- One link of a chain that forms a robotic arm. It carries the arm's weight and lets it bend sideways.
- Datum: midway between its two upright pivots, which are 25.5 mm apart, at mid-height.
- Each pivot has a shoulder screw 4 × 22 mm (head 7 × 2 mm, M3 end 5 mm long), an M3 lock nut 4 mm high, and two flanged bushings, 6 mm outside, 3 mm long under a flange 9 × 1 mm.
- The front of each link joins the rear of the next. Swing: 50° each way.
- A flexible rack slides along each side: strip 8 × 1.5 mm, its middle 8.75 mm from the centre, teeth outward and 3.8 mm wide.
- Gears 3 mm thick drive the racks from outside, at mid-height. Their teeth reach in to 9.7 mm from the centre.
- The chain slides through a tunnel 26.4 mm wide and 30.4 mm high.
- Load: 1.8 N m, bending the chain downward.
- Greased, indoors. 90 a year.

The downward moment has to cross an upright pivot, so the bearings should be as far apart as the height allows. A tongue 13.8 mm high at the front takes a bushing in each face; a fork at the rear leaves 16 mm for it, which gives 0.2 mm of end play over the flanges.

The upper cheek is 3 mm thick. It pulls with about 96 N (1.8 N m over 18.8 mm), or 5 MPa across (10 − 4) × 3 mm. The lower cheek fills the space down to the underside, holds the nut and gives the chain a smooth skid.

A rib 26 mm wide and only 4.5 mm thick guides the link in the tunnel and holds the racks in T-grooves. Just 0.05 mm lies behind each strip, so a gear cannot push it out of mesh.

ABS is printed upright, which lays the pull along the layers. Thrust faces are then skimmed and holes reamed, because the fits are finer than a print.

The part in build123d (millimetres):

```python
"""Link."""

from build123d import *

PITCH = 25.5
LINK_H = 30
LINK_W = 10
BODY_L = 14
RIB_W = 26
RIB_T = 4.5
LEAD_IN = 0.4
RIB_CHAMFER = 0.8
PIN_D = 4
PIN_GRIP = 0.02  # in a cheek
PIN_HEAD_H = 2
PIN_THREAD_L = 5
PIVOT_SHOULDER = 22
END_PLAY = 0.2
FLANGE_T = 1
BUSH_D = 6
CHEEK_T = 3  # along the shoulder
M3_FLATS = 5.5
NUT_PLAY = 0.3
NUT_RELIEF = 0.4  # the pocket goes so far past the shoulder's end
HEAD_Z = (PIVOT_SHOULDER + PIN_THREAD_L - PIN_HEAD_H) / 2
NUT_Z = HEAD_Z - PIVOT_SHOULDER
FORK_TOP = HEAD_Z - CHEEK_T
FORK_BOTTOM = NUT_Z + CHEEK_T
TONGUE_TOP = FORK_TOP - FLANGE_T
TONGUE_BOTTOM = FORK_BOTTOM + END_PLAY + FLANGE_T
RACK_SPACING = 21  # between the pitch lines
RACK_W = 8
RACK_T = 1.5
RACK_PITCH_H = 2.5
RACK_MID = RACK_SPACING / 2 - RACK_PITCH_H + RACK_T / 2
GROOVE_PLAY = 0.4
GROOVE_BACK = 0.05  # the part of that play which lies behind the rack, so that the mesh stays shut
GROOVE_MOUTH = 4.4
SIDES = (1, -1)  # rear and front; x runs to the rear


def groove_sketch(grow=0):
    """The two T-grooves, across the link."""
    with BuildSketch(Plane.YZ) as grooves:
        with Locations((RACK_MID + GROOVE_PLAY / 2 - GROOVE_BACK, 0)):
            Rectangle(RACK_T + GROOVE_PLAY + 2 * grow, RACK_W + GROOVE_PLAY + 2 * grow)
            Rectangle(RIB_W / 2 - RACK_MID + 1, GROOVE_MOUTH + 2 * grow, align=(Align.MIN, Align.CENTER))
        mirror(about=Plane.YZ)
    return grooves.sketch


def groove_flares(x, inward):
    """Lead-ins of both grooves, in the face at x."""
    mouths = [Pos(x, 0, 0) * groove_sketch(LEAD_IN), Pos(x + inward * 2 * LEAD_IN, 0, 0) * groove_sketch()]
    return [Solid.make_loft([mouth.faces().sort_by(Axis.Y)[i].outer_wire() for mouth in mouths], ruled=True) for i in (0, -1)]


def lug_sketch(x, root, z):
    """A round end about the pivot at x, and its neck back to root."""
    with BuildSketch(Plane.XY.offset(z)) as lug:
        with Locations((x, 0)):
            Circle(LINK_W / 2)
        with Locations(((x + root) / 2, 0)):
            Rectangle(abs(x - root), LINK_W)
    return lug.sketch


def fork(x, root):
    """The screw's head stands on the upper cheek. The lower one holds the nut, and makes the chain's underside one unbroken skid."""
    upper, lower = lug_sketch(x, root, HEAD_Z), lug_sketch(x, root, -LINK_H / 2)
    with BuildPart() as cheeks:
        extrude(upper, amount=-CHEEK_T)
        extrude(lower, amount=FORK_BOTTOM + LINK_H / 2)
        with Locations((x, 0, HEAD_Z)):
            Hole((PIN_D - PIN_GRIP) / 2, LINK_H)
        chamfer([e for e in cheeks.edges().filter_by(GeomType.CIRCLE) if e.is_closed and round(e.arc_center.Z, 3) in (HEAD_Z, FORK_BOTTOM)], 0.3)
        with BuildSketch(Plane.XY.offset(NUT_Z + NUT_RELIEF)):
            with Locations((x, 0)):
                RegularPolygon((M3_FLATS + NUT_PLAY) / 2, 6, major_radius=False)
        extrude(amount=-LINK_H, mode=Mode.SUBTRACT)
    return cheeks.part


grooves, cheeks, tongue = groove_sketch(), fork(PITCH / 2, 0), lug_sketch(-PITCH / 2, 0, TONGUE_BOTTOM)
flares = [flare for end in SIDES for flare in groove_flares(end * RIB_T / 2, -end)]
with BuildPart() as link:
    with BuildSketch() as cross:
        Rectangle(RIB_T, RIB_W)
        chamfer(cross.vertices(), RIB_CHAMFER)
        Rectangle(BODY_L, LINK_W)
    extrude(amount=LINK_H / 2, both=True)
    extrude(grooves, amount=RIB_T, both=True, mode=Mode.SUBTRACT)
    add(flares, mode=Mode.SUBTRACT)
    add(cheeks)
    extrude(tongue, amount=TONGUE_TOP - TONGUE_BOTTOM)
    with Locations((-PITCH / 2, 0, TONGUE_TOP)):
        Hole(BUSH_D / 2)
    chamfer([e for e in link.edges().filter_by(GeomType.CIRCLE) if e.is_closed and e.arc_center.X < 0], LEAD_IN)
    # The edges that run on the tunnels' floor and roof
    skids = link.faces().sort_by(Axis.Z)
    chamfer([*skids[0].edges(), *skids[-1].edges()], LEAD_IN)

result = link.part
```
